- Therapists limit a joint trainer's swing by putting one of these at each end of the patient's range. They change it by hand, often.
- It goes into the back of a turning lever. z = 0 is the lever's outer surface, positive inward.
- The lever has M8 threaded holes from z = 0 to 10. They open into a groove that runs from z = 10 to 16, where the lever's face is.
- An 8 mm stop pin runs in the groove, from the lever's face to z = 11. It must strike this part, which must not stand out of the face.
- Load: the pin hits from the side with up to 1.7 kN.
- The holes lie 7.5 mm from the lever's rim. Two pegs are never closer than 21 mm.
- Two in each machine, 400 a year.

The peg is a short cantilever: the thread holds it and its nose stands in the groove. The nose is 6 mm across and ends at z = 15.5, half a millimetre below the lever's face. The pin overlaps it over 4.5 mm, with the middle of the contact 3.25 mm from the groove's floor. So 1.7 kN × 3.25 mm / 21.2 mm³ is 260 MPa. Plain mild steel would yield at that; tempered 42CrMo4 has ample margin.

The M8 thread is 8 mm long, with a relief under the head so that the peg seats fully. The head is 14 mm in diameter and 4 mm high. It is as large as the lever's rim allows, and knurled, because fingers are the only tool.

Everything is round, so one turning operation from bar makes it, thread and knurl included. Zinc plating protects it.

CAD program (OpenSCAD, mm):

```openscad
// Stop peg. z = 0 is the underside of its head, on the lever's outer surface; the nose points to -z, so the brief's z is positive the other way.
// flange_face and lever_back are counted from another zero in the machine; only their differences shape the peg.

$fn = 96;

flange_face = -44.5;
stop_groove = 6;
peg_nose = 6;
peg_head = 14;
peg_height = 4;
ridge_height = 6;
lever_thickness = 10;
lever_back = flange_face - lever_thickness;

peg_seat = lever_back - ridge_height;
peg_thread = flange_face - stop_groove - peg_seat;
peg_relief = 2;
peg_length = peg_thread + stop_groove - 0.5;

stop_peg_profile = [
    [0, -peg_length],
    [peg_nose / 2 - 0.5, -peg_length],
    [peg_nose / 2, -peg_length + 0.5],
    [peg_nose / 2, -peg_thread],
    [4 - 0.8, -peg_thread],
    [4, -peg_thread + 0.8],
    [4, -peg_relief],
    [3.1, -peg_relief],
    [3.1, 0],
    [peg_head / 2, 0],
    [peg_head / 2, peg_height - 1],
    [peg_head / 2 - 1, peg_height],
    [0, peg_height]
];

rotate_extrude()
    polygon(stop_peg_profile);
```
